Fills the ends of a cleaning roller's core tube and joins the tube to what turns or carries it. Depths run inward from the tube's end.

- Tube: aluminium, 29 mm bore, with a hole for a 3 mm radial pin, 21 mm deep at the driven end and 15 mm deep at the free end.
- Driven end: a 12 mm shaft reaches 33 mm deep. Its 4 x 20 mm cross pin lies 23.9 mm deep and must slide in and out along the axis. A fixed housing fills the first 14 mm.
- Free end: a 608 bearing (22 x 7 mm), flush with the tube's end, must stay in the roller when it is drawn off.
- Peak torque 2.8 N m.
- Water, detergent, grit; no greasing.
- Two rollers a machine, two ends each: 8,000 ends a year.

The two ends need different things, but one piece can do both if each of its faces does one job. That doubles the run of a single mould. Acetal suits the sliding pin and needs no grease.

The plug is 20 mm long and 29.1 mm across its middle, a light press in the 29 mm tube. A 3 mm pin secures it: 2.8 N m at 14.5 mm radius is 193 N, or about 21 MPa on the plastic.

One face has four ribs that leave a 4.2 mm slot for the cross pin. Each side takes about 170 N at peak. The ribs grow from both the web and the wall, so they don't stand alone.

With these four alone, the pin would also drop in beside the slot, turn freely for up to 88 degrees and then strike the ribs' inner edges. Two more ribs close that room on the side away from the 3 mm pin: as high as the others, from 6.7 mm off the axis out to the wall, 3.4 mm apart and 9 mm over both. Beside the slot, that side then has only gaps of 3.4 mm, too narrow for the 4 mm pin. Until the roller is turned to the slot, the pin rests on the ribs and the roller stands 6 to 7 mm out.

The other face is a bearing seat 7 mm deep. It is milled to 21.92 mm after moulding, because a moulded bore would not hold that grip on a 22 mm ring. The web between has a 12.2 mm hole, which guides the 12 mm shaft.

CAD program (OpenSCAD, mm):

```openscad
// Core plug. One side has a slot for the drive pin, the other the seat of a 608 bearing.
// z = 0 is the slot's face, which lies 16 mm deep at the driven end; z = 20 is the seat's face, flush with the tube at the free end.

$fn = 96;
eps = 0.01;

SIDES = [1, -1];

PLUG_PIN = 5;
PLUG_SEAT = 21.92;
machined = true;

// An oblong from z0 to z1.
module pad(w, h, z0, z1) {
    translate([-w / 2, -h / 2, z0])
        cube([w, h, z1 - z0]);
}

module body() {
    rotate_extrude()
        polygon([
            [11.6, 0], [14, 0], [14.4, 1], [14.55, 7], [14.55, 13], [14.4, 19], [14, 20],
            [11.4, 20], [10.75, 19.3], [10.65, 13], [9.5, 13], [9.5, 12.3],
            [6.1, 12.3], [6.1, 10], [11.4, 10]
        ]);

    for (s = SIDES, k = SIDES)
        translate([s * 9.4, k * 3.1, 0])
            pad(5.4, 2, 3, 10 + eps);

    // keep the drive pin from dropping in beside its slot
    for (s = SIDES)
        translate([s * 3.1, -9.4, 0])
            pad(2.8, 5.4, 3, 10 + eps);
}

difference() {
    body();

    if (machined) {
        translate([0, 15, PLUG_PIN])
            rotate([90, 0, 0])
                cylinder(d = 3, h = 5);

        translate([0, 0, 13])
            cylinder(d = PLUG_SEAT, h = 7 + eps);
    }
}
```
